The first gear of a servo gearhead has to run true without leaning on the motor's shaft. Heights z run toward the motor.
- Wheel: 94 teeth, module 1.5, 20°, z 93 to 102; axes 91.5 mm apart.
- One double-row bearing, 25 × 52 × 20.6 mm, from z 107, is the only support.
- The part goes in from the motor side, through a 46.5 mm hole.
- Coupling hub: starts at z 127.6 and clamps the bearing's inner ring; 20 mm bore for 6 mm, then a 19.08 mm bore with six round-ended ribs, 5.5 mm wide, reaching in to 6.24 mm radius. An M6 screw at z 143 draws it on.
- 22.7 N m in an emergency stop; 2,700 rpm.
- 1,000 a year.

The wheel and the axes leave 28 teeth for the pinion. It measures 45 mm over the tips and so passes the 46.5 mm hole. Teeth and shaft are one piece of 16MnCr5, turned, hobbed and carburised, with the thread left soft. The teeth are 11 mm wide, 1 mm over the wheel on each side, so axial errors don't shorten the contact.

In a stop the teeth push with about 1,150 N, 20 mm from the bearing's middle. That is a 23 N m moment, which the two ball rows take. A 31 mm shoulder locates the inner ring.

Centring and driving are kept apart. A ground pilot, 20.02 mm, is pressed into the hub and keeps it true, while six round flutes with a little play carry torque. At their 12.4 mm core, hollowed by the M6 thread, the stop gives about 64 MPa. Bearing seat, pilot and shaft end all stop 0.5 mm short of the hub's faces, so the screw's pull reaches the bearing.

The part in build123d (millimetres):

```python
"""Input pinion."""

from math import acos, cos, degrees, hypot, radians, sin, tan
from build123d import *

PRESSURE_ANGLE = 20
INPUT_MODULE = 1.5
PINION_TEETH = 28
INPUT_BACKLASH = 0.06
LEAD, BREAK = 0.5, 0.3  # lead-in chamfer, broken edge
TIGHT, SNUG, SLIP = 0.02, 0.01, 0.04  # on the shaft's diameter: press fit in the hub, k5 under the bearing, f7 over the flutes
PITCH = {3: 0.5, 4: 0.7, 5: 0.8, 6: 1, 8: 1.25, 10: 1.5}
TAP_DRILL = {3: 2.5, 4: 3.3, 5: 4.2, 6: 5, 8: 6.8, 10: 8.5}
DRILL_POINT = 140
INPUT_BEARING = (25, 52, 20.6)  # 3205 C2: two rows back to back, which hold the input shaft against tilting
BEARING_Z = 107  # where the bearing starts, against the shoulder
BORE_CLIP_Z = BEARING_Z + INPUT_BEARING[2]
PINION_Z, PINION_W, PINION_SHOULDER_D = 92, 11, 31
HUB_Z0 = BORE_CLIP_Z
HUB_FLOOR_Z = 143
HUB_PILOT_D, HUB_PILOT_Z = 20, HUB_Z0 + 6  # pressed on the pinion's shaft, once the spline has entered
FLUTED_D = 19
FLUTES = 6
FLUTE_W = 5.6
FLUTE_R = 9
HUB_THREAD = 11


def polar(r, angle, x=0):
    return (x + r * cos(radians(angle)), r * sin(radians(angle)))


def evenly(count, start=0):
    return [start + 360 * k / count for k in range(count)]


def chamfered(corners):
    """The corners of a section as plain points, each chamfer as two."""
    points = []
    for k, (r, z, *size) in enumerate(corners):
        if not size:
            points.append((r, z))
            continue
        for r1, z1, *_ in (corners[k - 1], corners[(k + 1) % len(corners)]):
            share = size[0] / hypot(r1 - r, z1 - z)
            points.append((r + (r1 - r) * share, z + (z1 - z) * share))
    return points


def half_section(corners, rounds=()):
    """The section to revolve about z; rounds are (r, z, radius)."""
    with BuildSketch(Plane.XZ) as section:
        with BuildLine():
            Polyline(*chamfered(corners), close=True)
        make_face()
        for r, z, radius in rounds:
            fillet(section.vertices().sort_by_distance((r, z, 0))[0], radius)
    return section.sketch


def hole(steps, point=False):
    """The room of a stepped hole that goes down from z = 0, from its corners; it may end in a drill's point."""
    r, z = steps[-1][:2]
    tip = z - r / tan(radians(DRILL_POINT / 2)) if point else z
    with BuildPart() as room:
        revolve(half_section([(0, steps[0][1]), *steps, (0, tip)]), Axis.Z)
    return room.part


def drilled_depth(size, thread):
    return thread + 2 * PITCH[size]


def tapped(size, thread):
    """A blind tapped hole: the thread at its major diameter, and the tap drill below it."""
    core = TAP_DRILL[size] / 2
    return hole([(size / 2, 0), (size / 2, -thread), (core, -thread), (core, -drilled_depth(size, thread))], point=True)


def facing_up(z):
    return Plane.XY.offset(z)


def tip_r(module, teeth):
    return module * (teeth / 2 + 1)


def tooth_flank(module, teeth, thinning, tip, count):
    """One flank of an involute tooth from root to tip, as (radius, degrees from the tooth's middle)."""
    angle = radians(PRESSURE_ANGLE)
    pitch_r = module * teeth / 2
    base_r, root_r = pitch_r * cos(angle), pitch_r - 1.25 * module
    half = 90 / teeth + degrees(tan(angle) - angle - thinning / (2 * pitch_r))
    start = max(base_r, root_r + 0.25 * module)
    flank = []
    for k in range(count + 1):
        r = start + (tip - start) * (k / count) ** 1.5
        roll = acos(base_r / r)
        flank.append((r, half - degrees(tan(roll) - roll)))
    return [(root_r, flank[0][1] + degrees(0.2 * module / root_r)), *flank]


def all_round(tooth, count):
    """The face inside one tooth's line, repeated round z."""
    return Face(Wire([edge.rotate(Axis.Z, turn) for turn in evenly(count) for edge in tooth.edges()]))


def gear_outline(module, teeth, thinning, tip=None):
    """Involute teeth, the first on +x."""
    (root_r, root_angle), *flank = tooth_flank(module, teeth, thinning, tip or tip_r(module, teeth), 2 if teeth > 30 else 4)
    rising, falling = ([polar(r, side * a) for r, a in flank] for side in (-1, 1))
    with BuildLine() as tooth:
        Line(polar(root_r, -root_angle), rising[0])
        for side in (rising, falling):
            for k in range(0, len(side) - 1, 2):
                ThreePointArc(*side[k:k + 3])
        ThreePointArc(rising[-1], (flank[-1][0], 0), falling[-1])
        Line(falling[0], polar(root_r, root_angle))
        CenterArc((0, 0), root_r, root_angle, 360 / teeth - 2 * root_angle)
    return all_round(tooth.line, teeth)


def fluted_outline(play=0):
    """The input spline: six round-bottomed flutes; with play, the hub's bore."""
    with BuildSketch() as outline:
        Circle(FLUTED_D / 2 + play)
        with PolarLocations(FLUTE_R + FLUTE_W / 2, FLUTES):
            SlotCenterToCenter(FLUTE_W, FLUTE_W - 2 * play, mode=Mode.SUBTRACT)
    return outline.sketch


def tooth_gaps(module, teeth, thinning):
    """What the hob takes from a blank."""
    with BuildSketch() as gaps:
        Circle(tip_r(module, teeth) + module)
        add(gear_outline(module, teeth, thinning, tip=tip_r(module, teeth) + 0.1), mode=Mode.SUBTRACT)
    return gaps.sketch


PINION_TIP_R, PINION_SEAT_R = tip_r(INPUT_MODULE, PINION_TEETH), (INPUT_BEARING[0] + SNUG) / 2
PINION_PILOT_R = (HUB_PILOT_D + TIGHT) / 2
PINION_SEAT_Z, FLUTE_Z, PINION_END_Z = HUB_Z0 - LEAD, HUB_PILOT_Z - LEAD, HUB_FLOOR_Z - LEAD  # each stops short of the hub
PINION_OUTSIDE = [
    (PINION_TIP_R, PINION_Z, LEAD), (PINION_TIP_R, PINION_Z + PINION_W, LEAD), (PINION_SHOULDER_D / 2, PINION_Z + PINION_W), (PINION_SHOULDER_D / 2, BEARING_Z, BREAK),
    (PINION_SEAT_R, BEARING_Z), (PINION_SEAT_R, PINION_SEAT_Z, LEAD), (PINION_PILOT_R, PINION_SEAT_Z), (PINION_PILOT_R, FLUTE_Z - LEAD),
    ((FLUTED_D - SLIP) / 2, FLUTE_Z), ((FLUTED_D - SLIP) / 2, PINION_END_Z, LEAD)]

with BuildPart() as pinion:
    revolve(half_section([(0, PINION_Z), *PINION_OUTSIDE, (0, PINION_END_Z)]), Axis.Z)
    with BuildSketch(facing_up(PINION_Z)):
        add(tooth_gaps(INPUT_MODULE, PINION_TEETH, INPUT_BACKLASH))
    extrude(amount=PINION_W, mode=Mode.SUBTRACT)
    with BuildSketch(facing_up(FLUTE_Z)):
        Circle(FLUTED_D)
        add(fluted_outline(), mode=Mode.SUBTRACT)
    extrude(amount=HUB_FLOOR_Z - FLUTE_Z, mode=Mode.SUBTRACT)
    with Locations((0, 0, PINION_END_Z)):
        add(tapped(6, HUB_THREAD), mode=Mode.SUBTRACT)

result = pinion.part
```
